A gripper finds a lab plate by touch: as it sinks, the plate's top pushes up a feeler and trips a switch. This part is the feeler's adjustable tip, turned by hand to set how deep the gripper goes. 400 a year.

Datum: underside of the arm, z up, mm.
- It passes a 4.05 hole in the arm, from z = 0 to 5.
- The feeler above has a 4.2 bore from z = 5 to 14.5, then an M3 thread to z = 22.
- The tip touches the plate at z = -12 in mid-setting. Screwed right in, it must end between z = -8.7 and -8, so that zero can be found.
- The plate's edge lies only 1 mm to one side of the axis.
- Settings must click, in steps of 0.1 to 0.15. A sprung ball in the feeler at z = 8 rests 1.6 from the axis and gives way by 0.5.
- Contact force 0.4 N. Wiped with ethanol.

Every section is round on one axis, so it is turned from aluminium bar, thread end first while the bar is still stiff, and anodised.

The M3 thread has a pitch of 0.5 mm. Four milled flats, 3.2 mm across, give four clicks a turn, or 0.125 mm each. Their corners lie on the 4 mm stem, so the ball is pushed back by 0.4 of its 0.5 mm. The flats run from z = 3.5 to 11, which keeps the ball on them when the wheel is screwed right in.

The stem's shoulder at z = 11 is the inner stop. It meets the end of the feeler's bore after 3.5 mm, or 28 clicks, and the tip then lies at z = -8.5. In mid-setting 4 mm of thread is engaged.

The head is 6.5 mm across and 3.5 mm high. Fingers can turn it, and it reaches 3.25 mm over the plate from the axis, where the bare stem would reach only 2 mm.

CAD program (CadQuery, mm):

```python
"""Thumb wheel. z counts from the arm's underside."""

import cadquery as cq

WHEEL_D = 6.5
WHEEL_H = 3.5
WHEEL_Z = -12
STEM_D = 4
FLATS = 3.2
FLATS_Z = 3.5
FLATS_H = 7.5
WHEEL_THREAD = 7.5

shoulder = FLATS_Z + FLATS_H

flats = (
    cq.Workplane("XY", origin=(0, 0, FLATS_Z))
    .rect(WHEEL_D, WHEEL_D)
    .rect(FLATS, FLATS)
    .extrude(FLATS_H)
)

wheel = (
    cq.Workplane("XY", origin=(0, 0, WHEEL_Z))
    .circle(WHEEL_D / 2)
    .extrude(WHEEL_H)
    .faces(">Z")
    .workplane()
    .circle(STEM_D / 2)
    .extrude(shoulder - WHEEL_Z - WHEEL_H)
    .cut(flats)
    .faces(">Z")
    .workplane(origin=(0, 0, shoulder))
    .circle(2.3 / 2)
    .extrude(1)  # thread relief
    .faces(">Z")
    .workplane()
    .circle(3 / 2)
    .extrude(WHEEL_THREAD - 1)
    .faces(">Z")
    .edges()
    .chamfer(0.4)
)

result = wheel
```
